A small rod carries the thrust of a screw drive to the heel of a robot finger. 2,400 are needed a year.

- Both ends hold the socket of a ball joint: a steel ring 5 mm across and 1.5 mm wide. The ball centres are 43.5 mm apart.
- Thrust is 63 N in steady work and 126 N for short times. Two such rods work each finger: both push to bend it, and to swing it sideways one pulls as hard as the other pushes.
- The rod leans up to 7° one way and tilts up to 9° the other as the finger moves.
- Fixed walls lie 3.8 mm to each side of the line through the ball centres at the lower end, in the plane of the rings.
- Dry halls, -20 to 60 °C, no maintenance.

Buckling is the first case to check, since the rod is slender and pushes as hard as it pulls. A flat strip 2.4 mm wide and 1.5 mm thick has a second moment of 2.4 × 1.5³ / 12 = 0.675 mm⁴. Over 43.5 mm with hinged ends it buckles at about 680 N, five times the short-time thrust.

Pull is hardest on the eyes, where 0.79 mm of metal is left on each side of the bore. There 126 / (2 × 0.79 × 1.5) gives 53 MPa on average, and some three times that, 160 MPa, at the bore's edge. Stainless 304 yields at about 205 MPa, so the eyes hold.

That allows a plain flat piece as thick as the socket rings, laser-cut from 1.5 mm stainless 304 sheet, which needs no coating. With 2,400 a year, a profile that comes off the sheet nearly finished saves most of the work.

Only the two eyes need precision. They are reamed to 5.02 mm, which leaves 0.02 mm for the adhesive that holds the rings, and their chamfered mouths lead the rings in. The eyes are 6.6 mm across, leaving 0.5 mm to the walls on each side. Fillets of 2 mm ease the strip into them.

The part in CadQuery (millimetres):

```python
"""Push rod. The origin is the upper ball's centre, and the lower one lies down z from it; x runs through the sheet's thickness."""

import cadquery as cq

BOND = 0.02
BREAK = 0.15
SOCKET_D = 5
SOCKET_W = 1.5
ROD_LENGTH, ROD_EYE, ROD_W = 43.5, 3.3, 2.4

ends = [(0, 0), (0, -ROD_LENGTH)]
bar = (
    cq.Workplane("YZ")
    .center(0, -ROD_LENGTH / 2)
    .rect(ROD_W, ROD_LENGTH)
    .extrude(SOCKET_W / 2, both=True)
)
rod = (
    cq.Workplane("YZ")
    .pushPoints(ends)
    .circle(ROD_EYE)
    .extrude(SOCKET_W / 2, both=True)
    .union(bar)
)
rod = rod.edges("|X").filter(lambda e: abs(abs(e.Center().y) - ROD_W / 2) < 0.01).fillet(2)
rod = (
    rod.copyWorkplane(cq.Workplane("YZ", origin=(SOCKET_W / 2, 0, 0)))
    .pushPoints(ends)
    .cskHole(SOCKET_D + BOND, SOCKET_D + BOND + 2 * BREAK, 90)
)

result = rod
```
